Inside a toy's gearbox, this gear takes the drive from one pinion and passes it to another on its own axis, through a coupling that slips when a child shoves the toy. Slip should start near 25 mN m, alike both ways; 15 to 50 is acceptable.

Take the gearbox's near wall as zero, along the axis.

- **Pin:** fixed, 2 mm steel.
- **Driving pinion:** 12 teeth, module 0.5, 20°, shift +0.35, axis 13.5 mm away, from 5 to 9.8 mm. Ratio 3.5. Beside it, from 2 to 5 mm, turns a wheel 21.7 mm across on the same axis.
- **Driven pinion:** its coupling end faces the near wall and lies from 7.3 to 9.3 mm. It has four round nubs, 2 mm across, centred on a 7.05 mm radius in two pairs, 30° apart in each pair. Their arms spring inward with about 5.7 N per mm.

Greased for life. 200,000 a year.

The ratio gives 42 teeth, shifted −0.35 to match the pinion. They are 3 mm wide, within the pinion's face. Inside their ring a cup, 2.1 mm deep, takes the sprung nubs.

Twelve notches, 30° apart, let all four nubs sit at once. Their flanks rise at 30° to the direction of slip, the same on both sides. At rest the nubs just touch them, so the arms do not creep. To pass, a nub bends its arm 0.35 mm under the 7.7 mm radius between notches. The torque peaks earlier, at about 0.26 mm and 1.5 N an arm: 4 × 1.5 × 0.56 × 7.7 ≈ 26 mN m, with some friction in the 0.56.

A raised pad at the centre bears the other pinion and keeps its arms 0.1 mm off the web. A 4.2 mm hub spaces the gear from the wall with 0.6 mm of play, slim enough to pass the neighbouring wheel. It is moulded in acetal, with a 2.2 mm bore on the pin.

The model, in build123d:

```python
"""Second gear. A toothed cup, whose notches take the clutch pinion's nubs.
Its open face is on z = 0, 9.3 mm from the gearbox's near wall, and z runs toward that wall."""

import math
from build123d import *

SIDES = (1, -1)
DRAFT = 1
PLAY = 0.2
LEAD_IN = 0.3
MODULE, PRESSURE_ANGLE, SHIFT, TOOTH_PLAY = 0.5, 20, 0.35, 0.05
WHEEL_TEETH = 42
CASE_Y0 = -1.5
SECOND_Y = 4.8
GEAR_WIDE = 3
GEAR_HUB_D = 4.2
GEAR_PIN_D, GEAR_PIN_L, GATE_ROOM = 2, 20, 0.6
CLUTCH_R = 7.7
CLUTCH_HIGH = 2
CLUTCH_WEB = 0.9
ARM_R = 7.05
NUB_D = 2
NOTCHES = 12
NOTCH_RAMP = 30
UP = (Align.CENTER, Align.CENTER, Align.MIN)


def slope(degrees):
    return math.tan(math.radians(degrees))


def turned(*corners):
    """A solid of revolution about z, from the corners (radius, z) of its section."""
    with BuildPart() as solid:
        with BuildSketch(Plane.XZ):
            with BuildLine():
                Polyline(*corners, close=True)
            make_face()
        revolve(axis=Axis.Z)
    return solid.part


def post(d, long, draft=DRAFT):
    """d across at its free end, on z = 0, and growing toward its root."""
    return turned((0, 0), (d / 2, 0), (d / 2 + long * slope(draft), long), (0, long))


def teeth(count, shift):
    """An involute outline; a wheel has a tooth on x, a pinion a gap."""
    angle, pitch = math.radians(PRESSURE_ANGLE), MODULE * count / 2
    base, root, tip = pitch * math.cos(angle), pitch - MODULE * (1.25 - shift), pitch + MODULE * (1 + shift)
    involute = lambda a: math.tan(a) - a
    thick = MODULE * (math.pi / 2 + 2 * shift * math.tan(angle)) - TOOTH_PLAY
    half = lambda r: thick / 2 / pitch + involute(angle) - involute(math.acos(min(base / r, 1)))
    start = max(base, root)
    spot = lambda r, side: Vector(r, 0).rotate(Axis.Z, side * math.degrees(half(r)))
    with BuildSketch() as tooth:
        with BuildLine():
            for side in SIDES:
                ThreePointArc(spot(start, side), spot((start + tip) / 2, side), spot(tip, side))
            Line(spot(tip, -1), spot(tip, 1))
            Polyline(spot(start, -1), spot(root - 0.2, -1), spot(root - 0.2, 1), spot(start, 1))
        make_face()
    with BuildSketch() as outline:
        Circle(root)
        with PolarLocations(0, count, 180 / count * (shift > 0)):
            add(tooth.sketch)
    return outline.sketch


def gear_hub(root, long):
    """It spaces a gear from the case's wall; long is negative for one that hangs down."""
    return Pos(0, 0, root + long) * Rot(180 * (long > 0), 0, 0) * post(GEAR_HUB_D, abs(long))


apex, half, bore = ARM_R + NUB_D / 2 / math.cos(math.radians(NOTCH_RAMP)), 1.5, (GEAR_PIN_D + PLAY) / 2
with BuildPart() as gear:
    extrude(teeth(WHEEL_TEETH, -SHIFT), GEAR_WIDE)
    with BuildSketch():
        Circle(CLUTCH_R)
        with PolarLocations(0, NOTCHES, 180 / NOTCHES):
            Polygon((apex, 0), *((apex - half * slope(NOTCH_RAMP), side * half) for side in SIDES), align=None)
    extrude(amount=GEAR_WIDE - CLUTCH_WEB, mode=Mode.SUBTRACT)
    with Locations((0, 0, CLUTCH_HIGH)):  # the pinion bears here, so that its arms are free
        Cylinder(GEAR_HUB_D / 2, CLUTCH_WEB, align=UP)
    add(gear_hub(GEAR_WIDE, SECOND_Y - CASE_Y0 - GATE_ROOM))
    add(Pos(0, 0, CLUTCH_HIGH) * turned((0, 0), (bore + LEAD_IN, 0), (bore, LEAD_IN), (bore, GEAR_PIN_L), (0, GEAR_PIN_L)), mode=Mode.SUBTRACT)

result = gear.part
```
